This post carries the pivot of a pumping lever on a hydraulic tool. Its foot goes into a 10 mm blind bore, 12.5 mm deep, in a flat on the steel body, which may be cross-drilled. The bore's mouth is countersunk to 11.2 mm, 0.6 mm deep. Take the bore's axis at the flat as zero. The pivot pin, 6.85 mm in diameter, lies 20 mm up and must turn freely.

The lever is a channel, 13 mm wide inside, that straddles the post. Its roof stays 9.7 mm from the pin's axis. The roof's normal swings from 1.5 to 34 degrees off vertical, away from the pump. On the pump side, the plunger's head comes within 8 mm of the post's axis. Leaning on the lever pulls the post upwards with 5.4 kN. It must never loosen or turn. Make 4,000 a year.

The load is a pull, so the foot needs positive locking. A plain 9.98 mm shank, 11.5 mm long, is bonded into the bore, and a 4 mm dowel crosses it 6 mm below the flat. The dowel also keeps the post square to the lever. Through the dowel hole the shank keeps about 39 mm², so the pull gives 138 MPa. The dowel, in double shear, sees 215 MPa. The softest unhardened pins, of about 400 MPa tensile strength, would yield at that, so it must be a hardened dowel.

Above the flat the post is 15 × 12 mm. That leaves 0.5 mm to the plunger's head and 0.5 mm a side inside the lever. It is sawn from bar of 42CrMo4, turned at both ends, drilled and blackened.

The top ends 7 mm above the pin and is turned to a cone. A square corner would reach 10.0 mm towards the raised lever's roof, which is only 9.7 mm away. The cone keeps it to about 8.9 mm.

The model, in FreeCAD:

```python
"""Post."""

import math

import FreeCAD as App
import Part
from FreeCAD import Vector

FLAT = 22
PIVOT = (26.5, 42)
POST_W, POST_T, POST_HOLE, POST_TOP, POST_D, POST_TOP_D = 15, 12, PIVOT[1] - FLAT, 7, 20, 11
SHANK_D = 10
POST_SHANK = 11.5
DOWEL_D = 4
DOWEL_Z = 16
LEVER_PIN_D = 7

SHANK_R = (SHANK_D - 0.02) / 2
SHANK_FILLET = 0.6

lower = Part.makePolygon([
    Vector(SHANK_R + SHANK_FILLET, 0, 0),
    Vector(POST_D / 2, 0, 0),
    Vector(POST_D / 2, 0, POST_HOLE + POST_TOP - 4.5),
    Vector(POST_TOP_D / 2, 0, POST_HOLE + POST_TOP),
    Vector(0, 0, POST_HOLE + POST_TOP),
    Vector(0, 0, -POST_SHANK),
    Vector((SHANK_D - 1) / 2, 0, -POST_SHANK),
    Vector(SHANK_R, 0, -POST_SHANK + 0.5),
    Vector(SHANK_R, 0, -SHANK_FILLET),
])
fillet = Part.Arc(
    Vector(SHANK_R, 0, -SHANK_FILLET),
    Vector(
        SHANK_R + SHANK_FILLET * (1 - math.sqrt(0.5)),
        0,
        -SHANK_FILLET * (1 - math.sqrt(0.5)),
    ),
    Vector(SHANK_R + SHANK_FILLET, 0, 0),
).toShape()
profile = Part.Face(Part.Wire(lower.Edges + [fillet]))

post = profile.revolve(Vector(0, 0, 0), Vector(0, 0, 1), 360).common(
    Part.makeBox(POST_W, POST_T, 100, Vector(-POST_W / 2, -POST_T / 2, -50))
)

dowel_hole = Part.makeCylinder(
    DOWEL_D / 2, 2 * POST_T, Vector(0, -POST_T, DOWEL_Z - FLAT), Vector(0, 1, 0)
)
lever_pin_hole = Part.makeCylinder(
    LEVER_PIN_D / 2, 2 * POST_T, Vector(0, -POST_T, POST_HOLE), Vector(0, 1, 0)
)

result = post.cut(dowel_hole).cut(lever_pin_hole)
Part.show(result)
```
